Between a motor's rear shield and its blower shroud, this piece passes the cooling air and houses the encoder. Stations run rearward from the housing's end face.
- Shield: seat at 12 mm; register 183.9 by 8 mm with an O-ring; four M6 on a 208 mm circle, at 0° and every 90°.
- Brake: 165 mm across, body ends at 21 mm, screw heads at 29 mm; gives off 60 W. Its leads pass a 12 mm grommet 79 mm from the axis at 168°, to a terminal with one M3 screw at −56, 19 mm, seat at 41 mm.
- Encoder: 56 mm across, from 27 to 65 mm; M3 screws at ±39, ±5 mm from the axis, seat at 41 mm.
- Circuit board: 76 × 42 mm, same seat, centred 54 mm above the axis; M3 screws at ±33, ±15 mm from its middle.
- At 69 mm: encoder cover, four M5 on 202 mm, O-ring 180 × 2; shroud, four M6 on 294 mm; all at 45°.
- Signal socket: 35 mm square, facing up, at 48 mm, 59 mm sideways, 128.4 mm above the axis; four M3 screws on a 28 mm square.
- Outline: the duct's, 258 mm square, corners cut by 42 mm.
- 350 m³/h passes outside the encoder's room, which is IP65.
- 3,000 a year.

Two rooms are needed, one for air and one sealed, so the band is a ring within a shell. Die casting in A380 makes both, with struts and bosses, in one piece, and aluminium carries heat into the passing air.

The 3.5 mm outer wall follows the duct. Eight struts join it to the inner ring, which is bored to 184 mm for the register. The band stays 0.3 mm clear of the housing, so it seats on the shield alone.

A 3.5 mm deck crosses the ring 10.5 mm behind the brake's body, clear of its screw heads, and keeps its heat from the encoder, which passes a 66 mm hole. The bosses for encoder and board are all faced at 41 mm in one cut, so they share one plane.

The rear face has a groove 3 mm wide and 1.5 mm deep for the cover's O-ring. Below the signal socket, a 16.25 mm bore through shell and ring takes a tube that leads the cable across the air.

The model, in build123d:

```python
"""Rear band. z runs rearward from the housing's end face, y up. HOUSING_END and the names ending in _X count from the motor's front flange face, 583 mm ahead of that."""

import functools
import math
from build123d import *

HALF = 129                      # half the duct's width
CORNER, CORNER_R = 42, 20       # the cut corners of duct, band and shroud
DIAGONALS = (45, 135, 225, 315)
SQUARE = (0, 90, 180, 270)
TAP_DRILL = {3: 2.5, 4: 3.3, 5: 4.2, 6: 5.0, 8: 6.8, 10: 8.5, 16: 14.0}
CLEAR = {3: 3.4, 4: 4.5, 5: 5.5, 6: 6.6, 8: 9.0}
DIE_STOCK = 0.5
RING_GROOVE_DEPTH = 1.5
FACE_GROOVE_W = 3               # for the O-ring under the encoder cover
HOUSING_X, HOUSING_L = 48, 535
HOUSING_END = HOUSING_X + HOUSING_L
PAD = 121
REAR_FLANGE_T = 12
REGISTER_R = 92
REGISTER_L = 8
LEAD_HOLE_D = 12
LEAD_HOLE_AT = 168
DECK_X, DECK_T, DECK_BORE_R = 614.5, 3.5, 33
DECK_SEAT_X, DECK_BOSS_D = 624, 8.2     # all bosses are faced in one cut
DECK_HOLE_R = 79                # for the brake's leads
COUPLING_SCREWS = [(x, y) for x in (-39, 39) for y in (-5, 5)]
TERMINAL_AT = (-56, 19)
BOARD_Y = 54
BOARD_HOLES = [(x, y) for x in (-33, 33) for y in (-15, 15)]
BAND_L, BAND_WALL, BAND_GAP = 69, 3.5, 0.3      # it seats on the rear shield alone, clear of the housing
BAND_SCREW_R = 104
STRUT_AT, STRUT_T, LUG_T = 8.5, 3, 6
DOME_SCREW_R = 101
DOME_RING = 183.5                               # inside the groove for the encoder cover's O-ring
SHROUD_SCREW_R, SHROUD_THREAD = 147, (15.5, 18.5)
SIGNAL_X, SIGNAL_Y, SIGNAL_FLANGE, SIGNAL_PITCH, SIGNAL_SEAT = 631, 59, 35, 28, 128.4
TUBE_L = 62
TUBE_HOLE_D = 16.25


def polar(r, degrees):
    return r * math.cos(math.radians(degrees)), r * math.sin(math.radians(degrees))


def ring_of(r, angles, z=0):
    return [(*polar(r, a), z) for a in angles]


def lean(length, degrees):
    return length * math.tan(math.radians(degrees))


def facing(point, way):
    """A place whose z points out of the work along way."""
    return Location(Plane(origin=point, z_dir=way))


def outline(points, plane=Plane.XY, radius=0):
    """A polygon with all corners rounded, or those whose point has a third number, the radius."""
    with BuildSketch(plane) as sketch:
        Polygon(*[point[:2] for point in points], align=None)
        if radius:
            fillet(sketch.vertices(), radius)
        for x, y, blend in [point for point in points if len(point) == 3]:
            fillet(sketch.vertices().sort_by_distance((x, y))[0], blend)
    return sketch.sketch


def section(points, radius=0):
    """Half a section, as (radius, z), to revolve about z."""
    return outline(points, Plane.XZ, radius)


def band_section(r0, r1, z0, z1):
    return section([(r0, z0), (r1, z0), (r1, z1), (r0, z1)])


def octagon(half, corner, radius, z=0):
    side = half - corner
    points = [(half, side), (side, half), (-side, half), (-half, side), (-half, -side), (-side, -half), (side, -half), (half, -side)]
    return outline(points, Plane.XY.offset(z), radius)


def tapped_hole(d, depth, drilled):
    """A thread of that depth in a drilled hole with its point, from z = 0 downward."""
    core = TAP_DRILL[d] / 2
    with BuildPart() as hole:
        revolve(section([(0, 0), (d / 2, 0), (d / 2, -depth), (core, -depth), (core, -drilled), (0, -drilled - lean(core, 31))]), Axis.Z)
    return hole.part


REGISTER_END = REAR_FLANGE_T + REGISTER_L
RING_IN_R, RING_R = REGISTER_R - DIE_STOCK, REGISTER_R + 3      # the band's inner ring where it meets the shield
BAND_BORE = [(REGISTER_R + 0.6, REAR_FLANGE_T), (REGISTER_R, REAR_FLANGE_T + 1), (REGISTER_R, REGISTER_END + 1)]
DECK_Z, DECK_SEAT_Z = DECK_X - HOUSING_END, DECK_SEAT_X - HOUSING_END
DECK_BORE = [(DECK_BORE_R, DECK_Z + DECK_T), (DECK_BORE_R + 0.2, DECK_Z)]
BOARD_SCREWS = [(x, BOARD_Y + y) for x, y in BOARD_HOLES]
DECK_THREADS = [*COUPLING_SCREWS, *BOARD_SCREWS, TERMINAL_AT]
SIGNAL_Z = SIGNAL_X - HOUSING_END
SIGNAL_SCREWS = [(SIGNAL_Y + a * SIGNAL_PITCH / 2, SIGNAL_Z + b * SIGNAL_PITCH / 2) for a in (1, -1) for b in (1, -1)]


@functools.cache
def rear_band_casting():
    """The outer wall and the room over the deck draw toward the blower, the rest toward the housing. Stock on both ends and on the deck's bosses."""
    s, top, seat = DIE_STOCK, BAND_L + DIE_STOCK, REAR_FLANGE_T - DIE_STOCK
    inner, bevel = HALF + 0.3 - BAND_WALL, CORNER - BAND_WALL * (2 - math.sqrt(2))
    rear = Plane.XY.offset(top)
    with BuildPart() as casting:
        extrude(octagon(HALF + 0.3, CORNER, CORNER_R, -s), top + s, taper=0.6)
        extrude(octagon(inner, bevel, CORNER_R - BAND_WALL, -s), top + s, taper=1, mode=Mode.SUBTRACT)
        revolve(section([(RING_IN_R, seat), (RING_R, seat), (RING_R + 1, top), (RING_IN_R - 1, top), (RING_IN_R - 1.6, DECK_Z + DECK_T, 2), *DECK_BORE, (RING_IN_R - 0.4, DECK_Z, 2)]), Axis.Z)
        with BuildSketch(Plane.XY.offset(DECK_Z + DECK_T)):
            with Locations(*BOARD_SCREWS):
                Circle(DECK_BOSS_D / 2)
            with Locations(TERMINAL_AT, *[(x, 0) for x, y in COUPLING_SCREWS if y > 0]):
                SlotCenterToCenter(2 * COUPLING_SCREWS[1][1], DECK_BOSS_D, rotation=90)
        extrude(amount=DECK_SEAT_Z + s - DECK_Z - DECK_T, taper=3)
        span = inner + 1.5 - REGISTER_R
        with BuildSketch(rear):
            with PolarLocations(REGISTER_R + 0.5 + span / 2, 4):
                with Locations((0, STRUT_AT), (0, -STRUT_AT)):
                    Rectangle(span, STRUT_T + 1.6)
        extrude(amount=seat - top, taper=0.9)
        with BuildSketch(rear):
            with PolarLocations(BAND_SCREW_R - 1.5, 4):
                Rectangle(19, 2 * STRUT_AT)
        extrude(amount=-LUG_T - s, taper=3)
        with BuildSketch(rear):
            with PolarLocations(DOME_SCREW_R - 2, 4, DIAGONALS[0]):
                SlotCenterToCenter(4, 10)
            with PolarLocations(SHROUD_SCREW_R - 1, 4, DIAGONALS[0]):
                RectangleRounded(10.6, 12, 4)
        extrude(amount=-13, taper=2)
        with BuildSketch(rear):
            with Locations((SIGNAL_Y, inner - 1)):
                RectangleRounded(SIGNAL_FLANGE + 2, 6, 1.5)
        extrude(amount=SIGNAL_Z - SIGNAL_FLANGE / 2 - 1 - top, taper=1)
    return casting.part


far = 2 * HALF
with BuildPart() as band:
    add(rear_band_casting())
    revolve(band_section(0, far, BAND_L, BAND_L + 5), Axis.Z, mode=Mode.SUBTRACT)
    revolve(section([(0, -5), (far, -5), (far, BAND_GAP), (PAD + 2, BAND_GAP), (PAD + 2, REAR_FLANGE_T), *BAND_BORE, (0, REGISTER_END + 1)]), Axis.Z, mode=Mode.SUBTRACT)
    revolve(band_section(0, RING_IN_R - 5, DECK_SEAT_Z, BAND_L), Axis.Z, mode=Mode.SUBTRACT)
    revolve(band_section(DOME_RING / 2, DOME_RING / 2 + FACE_GROOVE_W, BAND_L - RING_GROOVE_DEPTH, BAND_L), Axis.Z, mode=Mode.SUBTRACT)
    with Locations(*DECK_THREADS):
        Hole(1.5)
    with Locations(polar(DECK_HOLE_R, LEAD_HOLE_AT)):
        Hole(LEAD_HOLE_D / 2)
    with Locations(*ring_of(BAND_SCREW_R, SQUARE)):
        Hole(CLEAR[6] / 2)
    with Locations(*ring_of(DOME_SCREW_R, DIAGONALS, BAND_L)):
        Hole(2.5, 15)
    with Locations(*ring_of(SHROUD_SCREW_R, DIAGONALS, BAND_L)):
        add(tapped_hole(6, *SHROUD_THREAD), mode=Mode.SUBTRACT)
    with BuildSketch(Plane(origin=(SIGNAL_Y, SIGNAL_SEAT, SIGNAL_Z), x_dir=(1, 0, 0), z_dir=(0, 1, 0))):
        RectangleRounded(SIGNAL_FLANGE + 2, SIGNAL_FLANGE + 2, 4)
    extrude(amount=2, mode=Mode.SUBTRACT)
    with Locations(facing((SIGNAL_Y, SIGNAL_SEAT, SIGNAL_Z), (0, 1, 0))):
        Hole(TUBE_HOLE_D / 2, TUBE_L + 7)
    with Locations(*[facing((x, SIGNAL_SEAT, z), (0, 1, 0)) for x, z in SIGNAL_SCREWS]):
        Hole(1.5, 9)

result = band.part
```
